A power switch and a charging socket, both with M16 barrels and nuts 18 mm across flats, need an upright mount at the front of a school robot. Taking the deck's top, the panel's front face and its middle line as datums, their centres lie 34 mm up and 15 mm to either side, and the deck has M3 holes 12.5 mm behind the face and 16 mm to either side. Pupils may shove the front with 100 N at the height of the controls; the top may stand up to 98 mm above the deck, terminal plugs begin 41 mm behind the face, and 500 are wanted each year.

The shove tries to fold the panel over backwards, so the foot decides the thickness. One folded piece of 2.28 mm aluminium 5052 gives face, foot and sides without a joint.

The foot is 48.9 mm wide and loses 7.2 mm to its bolt holes. The push acts 32.9 mm above the foot's middle plane, so the stress is 100 × 32.9 / 36.1 = 91 MPa, of 193.

The face is 60 mm wide and 78 mm high. Flanges 10 mm deep stiffen both its sides. They end 1 mm above the foot's bend, so the bends do not run into each other at the corners.

The holes for switch and socket are 16.5 mm, which leaves room for powder coat round the barrels. They come within 2.2 mm of the side bends, so they are drilled after folding, as bending would pull them out of round. The face also has spare holes of 16 and 10 mm and two of 3 mm near the top.

The model, in OpenSCAD:

```openscad
// Switch panel.

$fn = 96;
eps = 0.01;

SHEET_M3 = 3.6;
PANEL_SHEET = 2.28;
PANEL_W = 60;
PANEL_H = 78;
PANEL_SIDE = 10;
PANEL_FOOT = 18;
PANEL_NOTCH = 3;  // the side flanges end this far under the top
PANEL_CORNER = 2;
PANEL_BEND_R = PANEL_SHEET;
PANEL_BEND = PANEL_BEND_R + PANEL_SHEET;
PANEL_RELIEF = 1;  // the side flanges end this far above the foot's bend, which notches the lower corners
// holes for a 16 mm switch and a GX16 socket
CONTROL_X = 15;
CONTROL_Z = 34;
CONTROL_HOLE = 16.5;
PANEL_HOLES = [
    [-CONTROL_X, CONTROL_Z, CONTROL_HOLE],
    [CONTROL_X, CONTROL_Z, CONTROL_HOLE],
    [0, 54.5, 16],
    [0, 15, 10],
    [-19.5, 71, 3],
    [19.5, 71, 3]
];
PANEL_BOLTS = [[-16, 12.5], [16, 12.5]];

half = PANEL_W / 2 - PANEL_BEND;

// Section of a bend of the panel and its flange: it leaves the origin along +x and turns up to +y.
module flange_section(length) {
    intersection() {
        translate([0, PANEL_BEND])
            difference() {
                circle(PANEL_BEND);
                circle(PANEL_BEND_R);
            }
        square(PANEL_BEND);
    }
    translate([PANEL_BEND_R, PANEL_BEND])
        square([PANEL_SHEET, length - PANEL_BEND]);
    // root, sunk into the face
    translate([-eps, 0])
        square([2 * eps, PANEL_SHEET]);
}

// Flange of the given width along +z, with rounded corners at its tip.
module panel_flange(length, width) {
    intersection() {
        translate([0, 0, -1])
            linear_extrude(width + 2)
                flange_section(length + 1);
        translate([-1, 0, 0])
            rotate([90, 0, 90])
                linear_extrude(PANEL_BEND + 2)
                    hull() {
                        translate([-1, 0])
                            square([1, width]);
                        for (z = [PANEL_CORNER, width - PANEL_CORNER])
                            translate([length - PANEL_CORNER, z])
                                circle(PANEL_CORNER);
                    }
    }
}

module panel_face() {
    translate([0, PANEL_SHEET, 0])
        rotate([90, 0, 0])
            linear_extrude(PANEL_SHEET)
                difference() {
                    polygon([
                        [-half, PANEL_BEND],
                        [half, PANEL_BEND],
                        [half, PANEL_H - PANEL_CORNER],
                        [half - PANEL_CORNER, PANEL_H],
                        [-half + PANEL_CORNER, PANEL_H],
                        [-half, PANEL_H - PANEL_CORNER]
                    ]);
                    for (h = PANEL_HOLES)
                        translate([h[0], h[1]])
                            circle(d = h[2]);
                }
}

difference() {
    union() {
        panel_face();

        // side flanges
        for (side = [0, 1])
            mirror([side, 0, 0])
                translate([half, 0, PANEL_BEND + PANEL_RELIEF])
                    panel_flange(PANEL_SIDE, PANEL_H - PANEL_NOTCH - PANEL_BEND - PANEL_RELIEF);

        // foot
        translate([-(half - PANEL_RELIEF), 0, PANEL_BEND])
            rotate([0, 90, 0])
                panel_flange(PANEL_FOOT, 2 * (half - PANEL_RELIEF));
    }

    for (p = PANEL_BOLTS)
        translate([p[0], p[1], -eps])
            cylinder(d = SHEET_M3, h = PANEL_SHEET + 2 * eps);
}
```
